Fixed bracket that holds the lift servo and the free-side pivot of a small bucket on a classroom robot car. Datum: the lift axis at mid-width; x rearward, y along the axis, z up; mm.

- Two pillars: tops at z -9.5, x 12.1, y ±29, each up to 1 off sideways. They take M3 screws with 7 mm washer heads.
- Servo case: x -6.1 to 16.5, z ±6.1. The seating face of its flanges is at y -16.8, facing +y; M2.5 × 5 screws at x -8.6 and 19.0, z 0, pass 2.5 of flange.
- Servo horn: 20 diameter, turning, y -33.5 to -35.5.
- Bucket arms: inner faces at y ±35.5. The free one turns on an M3 × 5 screw on the axis, head underside at y 37.2.
- In front, the bucket sweeps everything beyond 22 from the axis.
- Loads: 0.18 N m servo reaction; 20 N outward pull at the free pivot or along the servo's shaft.
- Indoors, handled by children; no loose nuts. 3,000 a year.

Everything hangs between two pillars and one axis, so a single folded sheet can hold both the servo and the pivot in line. I use 1.5 mm aluminium 5052-H32, laser-cut with three bends, then drilled and tapped in one jig. The sheet gives three turns of M3, which avoids nuts.

- **Tabs:** 4.4 wide and 23.2 apart inside, so the 22.6 case passes between them. A 20 N pull on the shaft puts 13.8 N on the front one, 73 MPa at its root.
- **Ear:** its outer face is at y 34, 1.5 clear of the arm. The pull's 20 × 8.75 = 175 N mm gives 32 MPa at its root and, with the pillars' reaction, at most 135 inboard, where the longer slot leaves 6.4 of width.
- **Leg:** the horn reaches below the sheet's top face, so on that side only a 7.1 wide leg runs out to the pillar. It starts at x 8.5 and clears the horn by at least 1.6.
- **Pillar slots:** 6 × 3.2, which allows 1.5 either way.

Relief slots end two bends.

The part in CadQuery (millimetres):

```python
"""Servo plate. Here z = 0 is its underside, 9.5 below the lift axis; x and y are the brief's."""

import math
import cadquery as cq

SHEET = 1.5
BEND_R = 1.5
BEND_OUT = BEND_R + SHEET
EDGE_R = 1
M3 = 3
M3_CLEAR = 3.2
M25 = 2.5
BUCKET_W = 74
CASE_L = 22.6
CASE_W = 12.2
CASE_X = (CASE_L - CASE_W) / 2
CASE_TOP = 15.4
FLANGE_PITCH = 27.6
SHAFT_TOP = 33.1
HORN_WEB = 1
HORN_FACE = SHAFT_TOP + HORN_WEB
SERVO_Y = HORN_FACE - (BUCKET_W / 2 - SHEET)
AXIS_H = 9.5
PLATE_FRONT, PLATE_REAR, PLATE_HALF, WING_R = -5, 15.7, 34, 3
EAR_R, EAR_REAR, EAR_SHOULDER_Z, EAR_Y, EAR_FOOT_Y = 7, 7.7, 2.8, 32.5, 30
RELIEF = 1.2
TAB_W, TAB_ABOVE, FOOT_Y = 4.4, 6, -9.5
TAB_XS = (CASE_X - FLANGE_PITCH / 2, CASE_X + FLANGE_PITCH / 2)
TAB_Y = SERVO_Y - CASE_TOP
EAR_BEND_Y, TAB_BEND_Y = EAR_Y - BEND_R, TAB_Y + BEND_OUT
LEG_FRONT = 8.5
PLATE_SLOTS = [(3.1, 26, 9.5), (5.5, 16.5, 14.3)]  # x, y, length
PILLAR_X, PILLAR_Y, PILLAR_SLOT_L = 12.1, 29, 6


def polar(r, degrees):
    return r * math.cos(math.radians(degrees)), r * math.sin(math.radians(degrees))


def across(y):
    """The plane at y with sketch axes x and z; it extrudes toward -y."""
    return cq.Workplane("XZ", origin=(0, y, 0))


def corners_at(body, *points):
    """The upright edges of the flat base at the given corners."""
    edges = [body.edges(cq.selectors.NearestToPointSelector((x, y, SHEET / 2))).val() for x, y in points]
    return body.newObject(edges)


def make_bend(x, y, width, turn):
    """A quarter bend about the line at y, from x on; turn 0 is the first quadrant."""
    return (
        cq.Workplane("YZ", origin=(x, y, BEND_OUT))
        .moveTo(*polar(BEND_OUT, turn))
        .threePointArc(polar(BEND_OUT, turn + 45), polar(BEND_OUT, turn + 90))
        .lineTo(*polar(BEND_R, turn + 90))
        .threePointArc(polar(BEND_R, turn + 45), polar(BEND_R, turn))
        .close()
        .extrude(width)
    )


def make_base():
    """The flat base, up to the start of the three bends."""
    front_tab, rear_tab = [(x - TAB_W / 2, x + TAB_W / 2) for x in TAB_XS]
    wing = EAR_REAR + RELIEF
    leg_rear = rear_tab[0] - RELIEF
    rim = [(front_tab[0], TAB_BEND_Y), (LEG_FRONT, TAB_BEND_Y), (LEG_FRONT, -PLATE_HALF), (leg_rear, -PLATE_HALF), (leg_rear, TAB_BEND_Y),
           (rear_tab[1], TAB_BEND_Y), (rear_tab[1], FOOT_Y), (PLATE_REAR, FOOT_Y), (PLATE_REAR, PLATE_HALF), (wing, PLATE_HALF), (wing, EAR_BEND_Y),
           (-EAR_R, EAR_BEND_Y), (-EAR_R, EAR_FOOT_Y), (PLATE_FRONT, EAR_FOOT_Y), (PLATE_FRONT, FOOT_Y), (front_tab[0], FOOT_Y)]
    base = cq.Workplane("XY").polyline(rim).close().extrude(SHEET)
    base = corners_at(base, rim[2], rim[3], rim[8]).fillet(WING_R)
    base = corners_at(base, rim[1], rim[6], rim[7], rim[9], rim[13], rim[14], rim[15]).fillet(EDGE_R)
    reliefs = (
        cq.Workplane("XY")
        .pushPoints([(EAR_REAR + RELIEF / 2, EAR_BEND_Y), (leg_rear + RELIEF / 2, TAB_BEND_Y)])
        .slot2D(2.5 * RELIEF, RELIEF, 90)
        .extrude(SHEET)
    )
    base = base.cut(reliefs)  # bend reliefs
    for x, y, length in PLATE_SLOTS:
        base = base.cut(cq.Workplane("XY").center(x, y).slot2D(length, M3_CLEAR).extrude(SHEET))
    pillar_slots = (
        cq.Workplane("XY")
        .pushPoints([(PILLAR_X, PILLAR_Y), (PILLAR_X, -PILLAR_Y)])
        .slot2D(PILLAR_SLOT_L, M3_CLEAR, 90)
        .extrude(SHEET)
    )
    return base.cut(pillar_slots)


def make_ear():
    """The pivot ear above its bend, round in front, with a sloping shoulder behind."""
    touch = math.degrees(math.atan2(EAR_SHOULDER_Z, EAR_REAR) + math.acos(EAR_R / math.hypot(EAR_REAR, EAR_SHOULDER_Z)))

    def on_rim(degrees):
        x, z = polar(EAR_R, degrees)
        return x, z + AXIS_H

    return (
        across(EAR_Y + SHEET)
        .moveTo(*on_rim(180))
        .lineTo(-EAR_R, BEND_OUT)
        .lineTo(EAR_REAR, BEND_OUT)
        .lineTo(EAR_REAR, AXIS_H + EAR_SHOULDER_Z)
        .lineTo(*on_rim(touch))
        .threePointArc(on_rim(120), on_rim(180))
        .close()
        .moveTo(0, AXIS_H)
        .circle(M3 / 2)  # tapped for the pivot screw
        .extrude(SHEET)
    )


def make_tab(x):
    tab = (
        across(TAB_Y + SHEET)
        .center(x, (BEND_OUT + AXIS_H + TAB_ABOVE) / 2)
        .rect(TAB_W, AXIS_H + TAB_ABOVE - BEND_OUT)
        .extrude(SHEET)
        .edges("|Y and >Z")
        .fillet(EDGE_R)
    )
    # tapped for the servo's flanges
    return tab.cut(across(TAB_Y + SHEET).center(x, AXIS_H).circle(M25 / 2).extrude(SHEET))


plate = (
    make_base()
    .union(make_bend(-EAR_R, EAR_BEND_Y, EAR_R + EAR_REAR, -90))
    .union(make_ear())
)
for x in TAB_XS:
    plate = plate.union(make_bend(x - TAB_W / 2, TAB_BEND_Y, TAB_W, 180)).union(make_tab(x))

result = plate
```
